Below the solution tank, pump and fittings of a spraying robot, something must catch leaks before they reach the electronics underneath. 100 a year. Datum: the floor under the robot's middle, y forward, in mm.

1. Wetted joints to cover: x = −135 to 195, y = −246 to −40. A trough also drips in at y = −33.
2. It slides in from the rear between four posts, whose inner faces are at x = ±202. It lies on two runners with their tops at z = 340. Cross rails pass above at z = 368.
3. M5 screws come through the right posts at y = −195 and −65, z = 356.
4. The rear cover's inside is at y = −253.8.
5. An M16 hose outlet goes in at (172, −112), plumb over its hole in the base. A stick-on leak sensor, 20 across, sits at (172, −25).
6. Leak rate: up to 20 mL/min of peroxide solution.

The area is large and the load small, so this is a folded tray in 1.5 mm aluminium 5052, left bare. Laser and press brake make it without a tool. From 5 mm up its corners close to 0.5 mm; below that, a hole 3.5 mm square stays open in each. Both are filled with sealant, with tape under the hole until it sets, which is quicker than welding thin aluminium.

It is 400 mm wide between posts 404 mm apart, so it slides in freely. The two screws then draw it against the right posts, into clinch nuts in its wall. A length of 254 mm, from y = −250 to 4, covers all the joints and the trough's edge. It stays 3.8 mm off the rear cover.

The walls are 24 mm high and pass 4 mm under the cross rails. The outlet's hole is 16.4 mm. The floor is level and the outlet's flange stands 1.5 mm proud, so up to 150 mL of solution stays behind; the fitter soaks it up, in gloves.

CAD program (CadQuery, mm):

```python
"""Drip tray. Lies on its runners between the posts, under tank, fittings and pump, and drains under the robot; its corners are closed with sealant, drawn open. Its origin is the middle of its underside, which lies at (2, -123, 340) from the brief's datum"""

import cadquery as cq

SHEET = 1.5  # thickness
BEND_R = 2  # inside radius of every brake bend
CASTOR_X = 188
CASTOR_PITCH = 48
FRAME_X = CASTOR_X + CASTOR_PITCH / 2
TANK_Y = -130  # middle of the tank and of its frame
OVERFLOW = (172, -112)  # in the drip tray, and plumb under it in the base plate
BULKHEAD_D = 16
TUBE = 20
POST_Y = (TANK_Y - 65, TANK_Y + 65)
TRAY_SCREW_Z = 356
CROSS_RAIL_L = 2 * FRAME_X - TUBE
TRAY_PLAY = 4  # between the posts; the tray's screws draw it to the right ones
TRAY_W, TRAY_L, TRAY_H = CROSS_RAIL_L - TRAY_PLAY, 254, 24  # reaches under every wetted joint and the trough's edge
TRAY_X, TRAY_Y, TRAY_Z = TRAY_PLAY / 2, -123, 340
CLINCH_NUTS = {4: (7.9, 5.4), 5: (8.7, 6.4)}  # body, shank
LOW = (True, True, False)


def bent(plane, across, height):
    """Section of a bent sheet: a floor with a wall folded up at either end."""
    edge = BEND_R + SHEET
    x = across / 2
    return (
        cq.Workplane(plane)
        .moveTo(-x, height)
        .lineTo(-x, edge)
        .tangentArcPoint((-x + edge, 0), relative=False)
        .lineTo(x - edge, 0)
        .tangentArcPoint((x, edge), relative=False)
        .lineTo(x, height)
        .lineTo(x - SHEET, height)
        .lineTo(x - SHEET, edge)
        .tangentArcPoint((x - edge, SHEET), relative=False)
        .lineTo(-x + edge, SHEET)
        .tangentArcPoint((-x + SHEET, edge), relative=False)
        .lineTo(-x + SHEET, height)
        .close()
    )


def tray(width, length, height):
    """A floor on z = 0 with four walls folded up; the corners close to 0.5 above the bends, and are open below."""
    edge = BEND_R + SHEET
    y = (length - SHEET) / 2
    x = (width - SHEET) / 2
    walls = cq.Workplane("XY", origin=(0, 0, edge + SHEET))
    long_walls = walls.pushPoints([(0, -y), (0, y)]).box(width, SHEET, height - edge - SHEET, centered=LOW)
    short_walls = walls.pushPoints([(-x, 0), (x, 0)]).box(
        SHEET, length - 2 * (SHEET + 0.5), height - edge - SHEET, centered=LOW
    )
    return (
        bent("XZ", width, height)
        .extrude(length / 2 - edge, both=True)
        .union(bent("YZ", length, height).extrude(width / 2 - edge, both=True))
        .union(long_walls)
        .union(short_walls)
    )


screw_holes = (
    cq.Workplane("YZ", origin=(TRAY_W / 2, 0, 0))
    .pushPoints([(y - TRAY_Y, TRAY_SCREW_Z - TRAY_Z) for y in POST_Y])
    .circle(CLINCH_NUTS[5][1] / 2)
    .extrude(2 * SHEET, both=True)
)
overflow_hole = (
    cq.Workplane("XY")
    .center(OVERFLOW[0] - TRAY_X, OVERFLOW[1] - TRAY_Y)
    .circle(BULKHEAD_D / 2 + 0.2)
    .extrude(2 * SHEET, both=True)
)

result = tray(TRAY_W, TRAY_L, TRAY_H).cut(screw_holes).cut(overflow_hole)
```
